- Forms the back of a prosthetic hand behind the little finger, on a flat block that folds 15° with the finger.
- Datum: a 3 mm peg on the block, 1.2 mm high; x to the wrist, y to the thumb side.
- The block's edge runs through 4.8/30.5, 6.2/30.6, 25.6/13.1, 25.7/11.6, 12.7/−2.9, −27/−10.9, −29.9/2.2 and −17.6/5.6.
- A notch right through the block, 11 mm deep, breaks that edge from 9.5/27.6 to 22.9/15.5. The finger's tendons cross it, and the cover closes it at the back.
- Screw hole in the block at −8/10, for a 2.9 × 9.5 mm pan head.
- The covers beside it share one dome: radius 300 mm, highest at 6/37, where it stands 7.5 mm above the block.
- Load: knocks and the hand's weight on a table.
- Quantity: 30 a year.

The shape is the block's outline cut from the common dome, so the back of the hand reads as one surface. That makes it about 7.4 mm thick toward the middle of the hand and just under 2 mm at the outer corner by the finger. The corners are rounded to 0.8 mm.

One screw holds it. The head sits in a 6.2 mm counterbore on a floor 2 mm thick, well below the surface, so it doesn't scratch the table. One screw alone would let the cover turn, and its edge would then catch on its neighbours. The peg, 12.8 mm away, goes into a blind 3.2 mm hole and prevents that.

A filament print in ABS suits it: flat side down and dome upward, with no support and a clean face against the block.

CAD program (FreeCAD, mm):

```python
"""Little cover.

The origin lies on the hand's wrist axis, not at the brief's peg: the peg stands at x = -58, y = -39.
The block's face is z = -8, and the dome points to -z.
"""

import FreeCAD as App
import Part
from FreeCAD import Vector

GAP = 0.3  # between printed faces that run past each other
SEAT = 0.2  # between printed faces that are pushed or glued together
LEAD_IN = 0.5  # chamfer where one piece enters another
FAR = 90  # reach of a cutter that passes right through
SCREW_HEAD = 5.5
CLEAR_D = 3.2
PALM_T = 16
BARREL_R = 6.5
FOLD_AT, FOLD_HEADING = (-29.8, -37), 138  # a point on the axis that the block folds about, and the axis's heading in degrees
FOLD_LUG = 8
FOLD_SPLIT = 36.6
BACK_CROWN = 7.5
BACK_R = 300
BACK_CENTRE = (-52, -2)
COVER_SEAT, PEG_D, PEG_H = 2, 3, 1.2
LITTLE_SCREW = (-66, -29)
LITTLE_PEG = (-58, -39)
LITTLE_AT, LITTLE_HEADING = (-93.3, -44.9), 192.7
LITTLE_WIDTH, LITTLE_HEIGHT = 13, 13.6
HALF_PALM = PALM_T / 2


def rod(d, start, end):
    way = end - start
    return Part.makeCylinder(d / 2, way.Length, start, way)


def flat(plane, *points):
    return [plane.multVec(Vector(x, y, 0)) for x, y in points]


def hinge_plane(at, heading):
    """x along a palm hinge, y away from the palm."""
    return App.Placement(Vector(*at, 0), App.Rotation(Vector(0, 0, 1), heading))


def root_face(extra=0.2):
    """The two corners of the face that a finger stands on; the thumb's side first."""
    half, back = LITTLE_WIDTH / 2 + extra, LITTLE_HEIGHT / 2 + SEAT
    digit = App.Placement(Vector(*LITTLE_AT, 0), App.Rotation(Vector(0, 0, 1), LITTLE_HEADING))
    return flat(digit, (-back, -half), (-back, half))


FOLD = hinge_plane(FOLD_AT, FOLD_HEADING)


def knuckle_edge(start, end):
    """The edge of a fold block toward the palm, with a lead-in at each end."""
    return [(start, 2 * LEAD_IN - BARREL_R), (start - 2 * LEAD_IN, -BARREL_R), (end + 2 * LEAD_IN, -BARREL_R), (end, 2 * LEAD_IN - BARREL_R)]


def little_outline():
    near, far = root_face()
    return [*flat(FOLD, *knuckle_edge(FOLD_SPLIT - GAP / 2, FOLD_LUG + GAP), (FOLD_LUG + GAP, 14)), far, near, *flat(FOLD, (FOLD_SPLIT - GAP / 2, 28))]


def peg(at, z=-HALF_PALM, play=0):
    return rod(PEG_D + play, Vector(*at, z + 1), Vector(*at, z - PEG_H - play))


corners = little_outline()
top = -HALF_PALM
crown = BACK_CROWN
radius = BACK_R

dome = Part.makeSphere(radius, Vector(*BACK_CENTRE, radius - HALF_PALM - crown), Vector(1, 0, 0))

plan = Part.Face(Part.makePolygon([*corners, corners[0]]))
plan.translate(Vector(0, 0, top))
cover = plan.extrude(Vector(0, 0, -2 * crown))
cover = cover.makeFillet(0.8, [e for e in cover.Edges if e.BoundBox.ZLength > crown])
cover = cover.common(dome)

seat = Vector(*LITTLE_SCREW, top - COVER_SEAT)
cover = cover.cut(rod(CLEAR_D, seat, seat + Vector(0, 0, FAR)))
cover = cover.cut(rod(SCREW_HEAD + 0.7, seat, seat - Vector(0, 0, FAR)))
cover = cover.cut(peg(LITTLE_PEG, top, SEAT))

result = cover
Part.show(result)
```
